- Job: a low cross frame in the belly of an unmanned aircraft. It passes landing loads from the front legs into the hull.
- Datum: hull centreline, heights above the ground.
- Hull skin: its inner face is at height 372 on the centreline and about 140 out at height 414. A glass tape, 25 wide and 0.4 thick, covers the seam along the keel.
- Leg plate: three tongues, each 40 wide and 10 thick, enter from behind at 0 and 60 either side, with their middle at height 398.
- Battery floor: its underside is at height 414. It carries 15 kg of batteries.
- Load: 840 N upward through the tongues in a 3 g landing.
- Dry bay, with some condensation.
- 40 a year.

The frame must fill a low, wide gap and spread 840 N into skin and floor. I cut it from 6 mm plywood by laser, which gives the hull's curve and the slots in one pass, and plywood bonds well along its edge once the laser's char is sanded off. Bare wood would swell in the condensation that gathers in the belly, so both faces and any edge that stays free of glue get a thin coat of epoxy before the frame is glued in. The edges that are glued stay bare until then: the glue soaks into the wood and seals it there, and no coat takes up the room for glue in the slots.

The three tongues bear on 3 x 40 x 6 mm, so the wood sees about 1.2 MPa. Each slot is 0.2 larger than its tongue for glue. Landing pushes the tongues up, where 10.8 mm of wood remains above the slots and the floor backs it. About 20 mm stays below them at the centreline.

The top edge stops 0.1 under the floor, for a glue line. I leave the frame solid, as it is only some 42 mm high and windows would save almost nothing. A shallow rebate, 26 wide and 0.5 deep, clears the keel tape so that the rest of the edge still meets the skin.

The model, in build123d:

```python
"""Leg frame, drawn flat: x runs across from the hull's centreline, y is the height above the ground, z runs forward from the middle of the plywood."""

import math
from collections import namedtuple
from build123d import *

BOND = 0.15  # glue line under a skin
FIT = 0.1  # glue line in a slot or round a tube
DRAFT = 2
LAP = 12.5
TAPE_T = 0.4
CLEAR = {2.5: 2.9, 3: 3.4, 4: 4.5, 5: 5.5, 6: 6.6, 8: 9}
POD_ROWS = [(-540, 118, 696, 633, 412, 3.0), (-440, 142, 708, 634, 412, 3.0), (-300, 171, 718, 636, 412, 3.0), (-150, 193, 720, 638, 408, 3.0),
            (60, 208, 719, 641, 398, 3.0), (270, 210, 717, 644, 387, 3.0), (420, 210, 717, 641, 380, 3.0), (560, 207, 720, 631, 375, 3.0),
            (650, 203, 733, 621, 372, 2.9), (780, 197, 751, 602, 370, 2.7), (900, 187, 758, 583, 370, 2.4), (1050, 166, 743, 557, 372, 1.9),
            (1160, 142, 707, 531, 378, 1.5), (1260, 108, 651, 507, 391, 1.2), (1335, 71, 586, 490, 412, 1.0), (1380, 39, 533, 482, 438, 0.9),
            (1410, 8, 488, 479, 470, 0.8)]
POD_WALL = 2.0
POD_SHOULDER, POD_BILGE, DEADRISE = 0.72, 0.80, 3  # where the tangents of top and belly meet the sides, as shares of the half width
HATCH_SLOPE = 9.5
HATCH = Pos(607, 0, 650) * Rot(Y=HATCH_SLOPE)  # the hatch lies on this frame's XY plane
SILL_TOP = -1.5
SILL_T = 6
DECK_SCREWS = [(k * 90, 690) for k in (1, -1)]
DECK_TONGUE_X = 226
PLY = 6
FRAMES = {"firewall": (-426, 12), "tank": (-346, PLY), "rear spar": (-126.2, PLY), "main spar": (124.5, 12), "panel": (444, PLY), "battery": (775, PLY),
          "leg": (849, PLY), "nose": (1020, PLY), "tip": (1200, PLY)}
LONGERON_D = 16
LONGERON_Y = 122
LONGERON_Z = 618
FLOOR_Z, NOSE_FLOOR_Z, SHELF_Z, TAB = 417, 443, 503, 40  # middle planes
HOSE_WAY, HOSE_WAY_D, HOSE_FRAMES = (-30, 618), 12, ("main spar", "rear spar", "tank")  # the feed hose runs by itself, below all cables
BOARD_HOLES = [(x, y) for x in (-65, 0, 65) for y in (-45, 45)]
BUSBAR_Z = (652, 618)
BUSBAR_POSTS = 78
BOWS = {"front": (815, 369), "rear": (-380, 411)}  # the rear one stands behind the wing
BOW_SPACER = 24
LEG_PLATE = (68, 170, 10)
LEG_TABS = (-60, 0, 60)
ENGINE = Pos(-488, 0, 557)
ISOLATORS = (72, 75)
DIHEDRAL, INCIDENCE = 2.4, 2.4
WING = Pos(45, 0, 635) * Rot(X=DIHEDRAL) * Rot(Y=-INCIDENCE)
JOINERS = {"main": (50, 12.3, 48.3, 8, 955), "rear": (-150, 7, 20, 2, 640)}  # x, z, diameter, wall, reach
CLAMP_Y, CLAMPS = 75, {"main": (60, 86, 30, 33, 8), "rear": (30, 48, 20, 17, 5)}  # length, height, width, screws off the axis, thread


def cos(angle):
    return math.cos(math.radians(angle))


def tan(angle):
    return math.tan(math.radians(angle))


def steps(start, end, count):
    return [start + (end - start) * k / count for k in range(count + 1)]


def faired(rows, x):
    """The row at x, on curves through the rows that never overshoot them."""
    k = max(0, min(sum(r[0] <= x for r in rows) - 1, len(rows) - 2))
    h = rows[k + 1][0] - rows[k][0]
    t = (x - rows[k][0]) / h

    def slope(j, i):
        p, q = ((rows[m + 1][i] - rows[m][i]) / (rows[m + 1][0] - rows[m][0]) for m in (max(j - 1, 0), min(j, len(rows) - 2)))
        return 2 * p * q / (p + q) if p * q > 0 else 0

    return [(1 + 2 * t) * (1 - t) ** 2 * rows[k][i] + t * (1 - t) ** 2 * h * slope(k, i) + t * t * (3 - 2 * t) * rows[k + 1][i] + t * t * (t - 1) * h * slope(k + 1, i)
            for i in range(1, len(rows[0]))]


def conic(a, corner, b, weight, u):
    """A point on the conic from a to b whose tangents meet at corner."""
    t = u - max(0, 1 - 1 / weight) * math.sin(math.tau * u) / math.tau
    shares = (1 - t) ** 2, 2 * t * (1 - t) * weight, t * t
    return Vector(*(sum(s * p[i] for s, p in zip(shares, (a, corner, b))) / sum(shares) for i in (0, 1)))


def outline(plane, *runs, pace=1.0):
    """A closed wire on a plane. A run of two points is a line, of three an arc, of more a spline; lines close the gaps between runs."""
    runs = [[plane.from_local_coords(Vector(p)) for p in run] for run in runs]
    edges = []
    for run, following in zip(runs, runs[1:] + runs[:1]):
        if len(run) > 3:
            edges.append(Edge.make_spline(run, parameters=[pace * k for k in range(len(run))]))
        elif len(run) > 1:
            edges.append(Edge.make_line(*run) if len(run) == 2 else Edge.make_three_point_arc(*run))
        if (run[-1] - following[0]).length > 1e-6:
            edges.append(Edge.make_line(run[-1], following[0]))
    return Wire(edges)


def rod(d, at, way, length):
    return Solid.make_cylinder(d / 2, length, Plane(at, z_dir=way))


def point(place, x=0, y=0, z=0):
    return (place * Pos(x, y, z)).position


def heading(place, x=0, y=0, z=0):
    return point(place, x, y, z) - place.position


def corners(x, y):
    return [(x, y), (-x, y), (-x, -y), (x, -y)]


def mirrored(place, flat="Y"):
    """The place on the other side of the aircraft, for a mirrored piece or one that is symmetric across its own axis `flat`."""
    at, x, z = (Vector(v.X, -v.Y, v.Z) for v in (place.position, heading(place, x=1), heading(place, z=1)))
    return Location(Plane(at, x_dir=-x if flat == "X" else x, z_dir=-z if flat == "Z" else z))


def pairs(*places, flat="Y"):
    """Each place and its mirror image, the left one first."""
    return [p for place in places for p in (place, mirrored(place, flat))[::1 if place.position.Y >= 0 else -1]]


def root_of(function, low, high):
    """Where a function changes its sign."""
    rising = function(low) < 0
    for _ in range(24):
        middle = (low + high) / 2
        low, high = (middle, high) if (function(middle) < 0) == rising else (low, middle)
    return (low + high) / 2


Drilling = namedtuple("Drilling", "d at way depth tapped flat reamed", defaults=(False, False, False))


def drill(holes):
    add([rod(h.d, h.at, h.way, h.depth) for h in holes], mode=Mode.SUBTRACT)


def through(place, d, spots=((0, 0),), above=5, below=5, **kind):
    """Holes down a frame's z axis."""
    return [Drilling(d, point(place, x, y, above), heading(place, z=-1), above + below, **kind) for x, y in spots]


def station(y):
    """The plane across a wing at y, with x forward and its second axis up."""
    return Plane.XZ.offset(-y)


def pod_point(x, upper, u):
    width, top, chine, belly, full = faired(POD_ROWS, x)
    if upper:
        return conic((0, top), (POD_SHOULDER * width, top - POD_SHOULDER * width * tan(DRAFT)), (width, chine), 0.9, u)
    return conic((width, chine), (POD_BILGE * width, belly + POD_BILGE * width * tan(DEADRISE)), (0, belly), full, u)


def pod_half(x, inset=0.0, thickness=0.0):
    """Two runs of points (y, z), from the top to the chine and on to the keel, inset square to the skin, for a plate of that thickness."""
    def moved(upper, u):
        way = (pod_point(x, upper, min(u + 1e-3, 1)) - pod_point(x, upper, max(u - 1e-3, 0))).normalized()
        inward = Vector(way.Y, -way.X)
        lean = inward.dot(pod_point(x + 0.5, upper, u) - pod_point(x - 0.5, upper, u))
        return pod_point(x, upper, u) + inward * (inset * math.hypot(1, lean) + abs(lean) * thickness / 2), way

    back, side = [moved(True, u) for u in steps(0, 1, 8)], [moved(False, u) for u in steps(0, 1, 14)]
    (p, a), (q, b) = back[-1], side[0]
    chine = p + a * ((q - p).cross(b).Z / a.cross(b).Z)
    return [Vector(0, back[0][0].Y), *(v for v, _ in back[1:-1]), chine], [chine, *(v for v, _ in side[1:-1]), Vector(0, side[-1][0].Y)]


def across(run):
    """The same run on the other side of the centre plane, backward."""
    return [Vector(-p.X, p.Y) for p in reversed(run)]


def pod_section(plane, x, inset=0.0, thickness=0.0):
    back, side = pod_half(x, inset, thickness)
    return outline(plane, back, side, across(side), across(back))


def plate(face, thickness, holes=()):
    """A flat piece about its middle plane, with the holes that are drilled after cutting."""
    with BuildPart() as piece:
        extrude(face, thickness / 2, both=True)
        if holes:
            drill(holes)
    return piece.part


def joiner_corner(name):
    """Where the two legs of a joiner meet on the centre plane, and their length."""
    x, z, *_, reach = JOINERS[name]
    y = root_of(lambda y: point(WING, x, y, z).Y, -20, 20)
    return point(WING, x, y, z), reach - y


def clamp_place(name):
    """A left spar block, with its x toward the frame that it is screwed to."""
    return Pos(joiner_corner(name)[0]) * Rot(X=DIHEDRAL) * Location(station(CLAMP_Y)) * Rot(Y=0 if name == "main" else 180)


ISOLATOR_SPOTS = [(y, ENGINE.position.Z + z) for y, z in corners(*ISOLATORS)]


def frame_x(name, face=0.5):
    return FRAMES[name][0] + face * FRAMES[name][1]


def leg_plate_z(end):
    return BOWS[end][1] + BOW_SPACER + LEG_PLATE[2] / 2


def sill_z(x):
    """Height of the sill's underside."""
    return HATCH.position.Z - (x - HATCH.position.X) * tan(HATCH_SLOPE) + (SILL_TOP - SILL_T) / cos(HATCH_SLOPE)


Unit = namedtuple("Unit", "base at screws")
UNITS = {"Contactor": Unit("panel", (-112, 548), ((-34, 0), (34, 0))), "Main fuse": Unit("panel", (-28, 548), ((0, -39), (0, 39))),
         "Servo regulator": Unit("panel", (85, 456), ((-38, 0), (38, 0))), "Radio": Unit("panel", (-75, 466), ((-33, 0), (33, 0))),
         "Airspeed sensor": Unit("tip", (0, 470), ((-14, 0), (14, 0))), "Ignition unit": Unit("firewall", (-88, 557), ((0, -30), (0, 30))),
         "Generator regulator": Unit("firewall", (0, 469), ((-30, 0), (30, 0))), "Fuel pump": Unit("tank", (40, 636), ((-28, 0), (28, 0))),
         "Starter relay": Unit("panel", (-135, 650), ((-22, 0), (22, 0))), "Starter fuse": Unit("shelf", (1150, -70), ((-30, 0), (30, 0)))}
UNIT_NUT_D = 5.5
BOARD_AT = (95, 548)


def unit_spots(base):
    return [(unit.at[0] + y, unit.at[1] + z) for unit in UNITS.values() if unit.base == base for y, z in unit.screws]


def clamp_spots(name):
    return [((p := point(place, 0, k * CLAMPS[name][3])).Y, p.Z) for place in pairs(clamp_place(name), flat="Z") for k in (1, -1)]


BOARD_SPOTS = [(BOARD_AT[0] + y, BOARD_AT[1] + z) for y, z in BOARD_HOLES]
INSULATOR_SPOTS = [(k * BUSBAR_POSTS, z) for z in BUSBAR_Z for k in (1, -1)]
LEG_SLOTS = {end: [(y, leg_plate_z(end), LEG_PLATE[2]) for y in LEG_TABS] for end in BOWS}
FRAME_SLOTS = {"firewall": LEG_SLOTS["rear"], "tank": LEG_SLOTS["rear"], "panel": [(0, FLOOR_Z, PLY)],
               "battery": LEG_SLOTS["front"] + [(0, FLOOR_Z, PLY), (60, FLOOR_Z, PLY), (-60, FLOOR_Z, PLY)],
               "leg": LEG_SLOTS["front"], "nose": [(60, FLOOR_Z, PLY), (-60, FLOOR_Z, PLY), (0, NOSE_FLOOR_Z, PLY), (0, SHELF_Z, PLY)],
               "tip": [(0, NOSE_FLOOR_Z, PLY), (0, SHELF_Z, PLY)]}


def taped_section(x, thickness):
    """The outline of a plate across the pod, with a rebate for the tape of the keel, and behind the deck for that of the spine."""
    with BuildSketch() as face:
        add(Face(pod_section(Plane.XY, x, POD_WALL + BOND, thickness)))
        Rectangle(2 * LAP + 1, 800 if x < DECK_TONGUE_X else 600, align=(Align.CENTER, Align.MIN), mode=Mode.SUBTRACT)
        add(Face(pod_section(Plane.XY, x, POD_WALL + BOND + TAPE_T + FIT, thickness)))
    return face.sketch


def frame_face(name):
    """A frame's outline, with its slots for tabs and its holes for longerons and feed hose."""
    x, thickness = frame_x(name), FRAMES[name][1]
    with BuildSketch() as face:
        add(taped_section(x, thickness))
        if x < FRAMES["battery"][0]:
            with Locations([(k * LONGERON_Y, LONGERON_Z) for k in (1, -1)]):
                Circle(LONGERON_D / 2 + FIT, mode=Mode.SUBTRACT)
        else:
            with Locations((0, FLOOR_Z - PLY / 2 - FIT if name == "leg" else sill_z(frame_x(name, 1)) - 0.05)):
                Rectangle(500, 400, align=(Align.CENTER, Align.MIN), mode=Mode.SUBTRACT)
        if name in HOSE_FRAMES:
            with Locations(HOSE_WAY):
                Circle(HOSE_WAY_D / 2, mode=Mode.SUBTRACT)
        for y, z, height in FRAME_SLOTS.get(name, ()):
            with Locations((y, z)):
                Rectangle(TAB + 2 * FIT, height + 2 * FIT, mode=Mode.SUBTRACT)
    return face.sketch


def frame_holes(name):
    """The screw holes, which are drilled."""
    holes = [(UNIT_NUT_D, spot) for spot in unit_spots(name)]
    holes += {"main spar": [(CLEAR[8], s) for s in clamp_spots("main")], "rear spar": [(CLEAR[5], s) for s in clamp_spots("rear")],
              "panel": [(CLEAR[3], s) for s in BOARD_SPOTS] + [(CLEAR[5], s) for s in INSULATOR_SPOTS] + [(UNIT_NUT_D, s) for s in DECK_SCREWS],
              "firewall": [(11, s) for s in ISOLATOR_SPOTS]}.get(name, [])
    half = FRAMES[name][1] / 2
    return [h for d, spot in holes for h in through(Location(), d, [spot], half, half)]


def frame(name, *windows):
    with BuildSketch() as face:
        add(frame_face(name))
        if windows:
            add(list(windows), mode=Mode.SUBTRACT)
    return plate(face.sketch, FRAMES[name][1], frame_holes(name))


# Both faces and the edges that stay free of glue get a thin coat of epoxy before the frame is glued in
result = frame('leg')
```
